In a small worm drive the fitter has to set the backlash, and later take up wear, by moving one end of the worm. This part holds that end's bearing, 5 x 13 x 4, in a reamed 16 mm bore of the aluminium housing; you may choose where the bore's centre lies. The bearing's inner face is 12 mm in from the housing's outer face. The worm's other bearing is 46 mm away, and the teeth mesh 20 mm from this one. At the mesh, the worm must shift at least 0.15 mm towards or away from the wheel. The part also sets the worm's end play and takes up to 74 N of thrust. An M4 set screw, 4 mm in from the outer face, locks it. Twenty a year.

Turning a cup whose bearing seat is off centre shifts the worm finely and needs no extra pieces. The mesh moves by 26/46 of what the bearing does, so 0.15 mm there takes 0.27 mm at the seat. The throw is 0.3 mm, which gives 0.17 either way. The housing's bore is centred 0.3 mm off the worm's axis, measured along the wheel's axis, so at mid-setting the worm lies true.

The cup is 15.97 mm across, a sliding fit, and 12 mm long, so it reaches from the outer face to the bearing's inner face. The 13 mm seat leaves 1.2 mm of wall at its thinnest, one reason for stainless 303 rather than aluminium. It is turned on the bar, and the seat is then bored off centre on the mill.

Behind the seat a 10.5 mm relief, 1 mm deep, keeps the cup off the inner ring, so it pushes only the outer one. A neck 4 mm wide and 15 across lies under the set screw: the burr stays there, and the cup still turns and slides out. A 1.5 mm slot takes a screwdriver.

CAD program (CadQuery, mm):

```python
"""Eccentric cup."""

import cadquery as cq

LEAD_IN = 0.4
RETAINER_HOLE = 10.5
HEAD_WIDTH = 60
WORM_TAIL = -22
MOUNT_SPIGOT = 2
WORM_BEARING = (5, 13, 4)
WORM_SHOULDERS = (WORM_TAIL + WORM_BEARING[2], HEAD_WIDTH / 2 - MOUNT_SPIGOT - WORM_BEARING[2])
CUP_SEAT, CUP_THROW, CUP_RELIEF, CUP_SLOT, CUP_SCREW = 16, 0.3, 1, 1.5, 4  # turning the cup moves the mesh by 0.17 either way
CUP_D = CUP_SEAT - 0.03
CUP_NECK_D = 15
CUP_NECK = 4
CUP_LENGTH = HEAD_WIDTH / 2 + WORM_SHOULDERS[0]

neck = (
    cq.Workplane("XY", origin=(0, 0, CUP_SCREW - CUP_NECK / 2))
    .circle(CUP_D)
    .circle(CUP_NECK_D / 2)
    .extrude(CUP_NECK)
)
slot = cq.Workplane("XY").box(2 * CUP_D, CUP_SLOT, CUP_SLOT, centered=(True, True, False))

cup = (
    cq.Workplane("XY")
    .circle(CUP_D / 2)
    .extrude(CUP_LENGTH)
    .faces("<Z or >Z")
    .edges()
    .chamfer(LEAD_IN)
    .cut(neck)  # the set screw's burr stays in the neck
    .faces(">Z")
    .workplane(origin=(CUP_THROW, 0, CUP_LENGTH))
    .cboreHole(RETAINER_HOLE, WORM_BEARING[1], WORM_BEARING[2], depth=WORM_BEARING[2] + CUP_RELIEF)
    .faces(">Z")
    .edges(cq.selectors.RadiusNthSelector(0))
    .chamfer(LEAD_IN)
    .cut(slot)  # for a screwdriver
)

result = cup
```
